Users plug our quadcopter's battery in from above, beside its top plate. Your part holds the upright XT60 connector there against 50 N, up or down. 300 a year.

Sizes in mm, from the plate's top face. The plate is 2 thick, and the connector's axis lies 5.5 outside its edge. The edge has a notch 8.2 long and 2.3 deep, its inner corners rounded to radius 2, centred on the connector. Two cable ties, 2.5 x 1, can pass through openings in the plate, 11.7 to each side. Under the plate stands a round standoff, 5.5 in diameter, its axis 5.1 inside the edge and, measured along the edge, 15.9 from the connector's, on the side of the bevels.

The connector's housing is 15.6 x 8.1 and 11 high, bevelled by 2.6 at one end, with its rim, 0.9 thick, 4.7 above the plate. Each long side has a recess 9 x 2.4 and 0.7 deep, its top 7.7 below the rim, 1.4 off centre, away from the bevels. The leads are soldered on, so the housing must enter from below. A propeller turns nearby; keep within 12 of the plate's edge.

The housing enters from below, so the pull needs a stop at the top and the push a catch that snaps in. Those small undercuts suit PA12, printed in powder without supports.

Two lips, 0.8 mm thick, reach 0.6 mm over the ends of the rim. Even counting only the ends, they have about 14 mm² in shear, so 50 N makes under 4 MPa. Between them the battery's plug passes freely. In the outer recess a barb 8.6 mm long catches 0.5 mm of the housing, and the push bears on it with 12 MPa. The outer wall, 1.2 mm thick but only 0.8 in its two grooves, one of them right behind the barb, must spread about 0.4 mm as the housing snaps in.

A fork takes the plate's edge, 4 mm above and 5 mm below, with 0.2 mm of play. A key in the notch stops it sliding, and the ties draw it home over two flanged ears. With a square corner the lower jaw would clear the standoff by only 0.13 mm, less than a powder print's tolerance. So that corner of the jaw is bevelled by 2 mm, which gives 0.8 mm. Snapping in and the hold at 50 N need tests.

CAD program (FreeCAD, mm):

```python
"""XT60 holder. The connector goes in from below up to two lips, which take the pull of the battery's plug; a barb takes its push. The fork is keyed into the plate's edge, and two ties draw it home."""

import math

import FreeCAD as App
import Part
from FreeCAD import Vector

SIDES = (-1, 1)
PLATE_T = 2
TOP_W = 64
XT60_Y = 37.5
HOLDER_TOP = 5.5
HOLDER_H = 11
STOP_T, STOP_REACH, STOP_L = 0.8, 0.6, 3  # a lip over each end of the connector's rim, which lies that far below the holder's top
XT60_TOP = HOLDER_TOP - STOP_T
XT60_L = 15.6
XT60_W = 8.1
XT60_H = 11
XT60_BEVEL = 2.6
HOLDER_WALL, HOLDER_LIP, HOLDER_JAW, HOLDER_PLAY, HOLDER_BEVEL, JAW_REACH = 1.2, 4, 2.5, 0.2, 1.4, 5
JAW_BEVEL = 2  # at the lower jaw's corner, which passes the standoff under the plate
HOLDER_GROOVE_ZS, HOLDER_GROOVE_L, HOLDER_GROOVE_W, HOLDER_GROOVE_DEPTH = (-2.8, 1.6), 11, 1.6, 0.4
HOLDER_EAR, EAR_T, FLANGE_T, FLANGE_H = 13, 2, 1.4, 1.5  # an ear for each tie, and the flange that keeps the tie on it
GRIP_X, GRIP_L, GRIP_TOP, GRIP_H, BARB = -1.4, 9, XT60_TOP - 7.7, 2.4, 0.5  # the connector's grip recess, and the holder's barb in it
KEY_L, KEY_DEPTH, KEY_R = 8, 2.2, 1.9  # the holder's key in the plate's edge
TIE_T = 1


def outline(corners, z):
    """A polygon at height z whose corners (x, y, radius) are rounded."""
    points = [Vector(cx, cy, z) for cx, cy, radius in corners]
    arcs = []
    for i, (cx, cy, radius) in enumerate(corners):
        p = points[i]
        if not radius:
            arcs.append((p, None, p))
            continue
        u = (points[i - 1] - p).normalize()
        v = (points[(i + 1) % len(points)] - p).normalize()
        half = u.getAngle(v) / 2
        reach = radius / math.tan(half)
        middle = p + (u + v).normalize() * (radius / math.sin(half) - radius)
        arcs.append((p + u * reach, middle, p + v * reach))
    edges = []
    for i, (start, middle, end) in enumerate(arcs):
        if middle is not None:
            edges.append(Part.Arc(start, middle, end).toShape())
        edges.append(Part.LineSegment(end, arcs[(i + 1) % len(arcs)][0]).toShape())
    return Part.Face(Part.Wire(edges))


def block(x0, x1, y0, y1, z0, z1):
    """A box between its six faces."""
    return Part.makeBox(abs(x1 - x0), abs(y1 - y0), abs(z1 - z0), Vector(min(x0, x1), min(y0, y1), min(z0, z1)))


def bar(points, x0, x1):
    """A profile of points (y, z), drawn out from x0 to x1."""
    corners = [Vector(x0, py, pz) for py, pz in points]
    return Part.Face(Part.makePolygon(corners + corners[:1])).extrude(Vector(x1 - x0, 0, 0))


def xt60_outline(grow, z):
    x, y, bevel = XT60_L / 2 + grow, XT60_W / 2 + grow, XT60_BEVEL + 0.58 * grow
    return outline([(-x, -y, 0.5), (x - bevel, -y, 0.5), (x, bevel - y, 0.5), (x, y - bevel, 0.5), (x - bevel, y, 0.5), (-x, y, 0.5)], z)


def slot(x, y, z, length, width):
    """A slot along x, centred on (x, y, z) and facing y."""
    r = width / 2
    x0, x1 = x - length / 2 + r, x + length / 2 - r
    return Part.Face(Part.Wire([
        Part.LineSegment(Vector(x0, y, z - r), Vector(x1, y, z - r)).toShape(),
        Part.Arc(Vector(x1, y, z - r), Vector(x1 + r, y, z), Vector(x1, y, z + r)).toShape(),
        Part.LineSegment(Vector(x1, y, z + r), Vector(x0, y, z + r)).toShape(),
        Part.Arc(Vector(x0, y, z + r), Vector(x0 - r, y, z), Vector(x0, y, z - r)).toShape(),
    ]))


play = HOLDER_PLAY / 2
x, y, edge = XT60_L / 2 + play + HOLDER_WALL, XT60_W / 2 + play + HOLDER_WALL, TOP_W / 2 - XT60_Y
wall, ledge, jaw = XT60_W / 2 + play, GRIP_TOP - HOLDER_PLAY, -PLATE_T - HOLDER_PLAY
low, tip, lead_in, nose = jaw - HOLDER_JAW, edge - JAW_REACH, 0.6, XT60_BEVEL + 0.4
bottom = HOLDER_TOP - HOLDER_H

body = outline([(-x, edge, 0), (x, edge, 0), (x, y - nose, 0.5), (x - nose, y, 0.5), (HOLDER_BEVEL - x, y, 0.5), (-x, y - HOLDER_BEVEL, 0.5)], bottom).extrude(Vector(0, 0, HOLDER_H))
lip = block(-x + 1.5, x - 2, edge - HOLDER_LIP, edge, 0, HOLDER_LIP)
lower_jaw = bar([(tip, low), (edge + EAR_T, low), (edge + EAR_T, 0), (edge, 0), (edge, jaw), (tip + lead_in, jaw), (tip, jaw - lead_in)], -HOLDER_EAR, HOLDER_EAR)
lower_jaw = lower_jaw.cut(outline([(HOLDER_EAR - JAW_BEVEL, tip, 0), (HOLDER_EAR, tip, 0), (HOLDER_EAR, tip + JAW_BEVEL, 0)], low).extrude(Vector(0, 0, HOLDER_JAW)))  # room for the standoff
flanges = [block(s * HOLDER_EAR, s * (HOLDER_EAR + FLANGE_T), edge, edge + EAR_T + TIE_T - 0.2, low - FLANGE_H, FLANGE_H) for s in SIDES]
key = outline([(-KEY_L / 2, edge - KEY_DEPTH, KEY_R), (KEY_L / 2, edge - KEY_DEPTH, KEY_R), (KEY_L / 2, edge + KEY_DEPTH, KEY_R), (-KEY_L / 2, edge + KEY_DEPTH, KEY_R)], 0).extrude(Vector(0, 0, jaw))
holder = body.multiFuse([lip, lower_jaw, key] + flanges).removeSplitter()

holder = holder.cut(xt60_outline(play, XT60_TOP).extrude(Vector(0, 0, -XT60_H)))
holder = holder.cut(xt60_outline(-STOP_REACH, XT60_TOP).extrude(Vector(0, 0, STOP_T)))  # the plug's nose passes between the lips
holder = holder.cut(block(STOP_L - XT60_L / 2, XT60_L / 2 - STOP_L, -wall, wall, XT60_TOP, HOLDER_TOP)).removeSplitter()

# the rim of the connector's opening, at the bottom
rim = [e for e in holder.Edges if all(
    abs(v.Z - bottom) < 0.01 and abs(v.X) < x - HOLDER_WALL + 0.01 and abs(v.Y) < wall + 0.01 for v in e.Vertexes)]
holder = holder.makeChamfer(0.3, rim)

barb = bar([(wall, ledge), (wall - play - BARB, ledge), (wall - play - BARB, ledge - 0.4), (wall, ledge - GRIP_H + 2 * HOLDER_PLAY)], GRIP_X - GRIP_L / 2 + HOLDER_PLAY, GRIP_X + GRIP_L / 2 - HOLDER_PLAY)
holder = holder.fuse(barb).removeSplitter()
for z in HOLDER_GROOVE_ZS:
    groove = slot((HOLDER_BEVEL - nose) / 2, y, z, HOLDER_GROOVE_L, HOLDER_GROOVE_W)
    holder = holder.cut(groove.extrude(Vector(0, -HOLDER_GROOVE_DEPTH, 0)))

result = holder.removeSplitter()
Part.show(result)
```
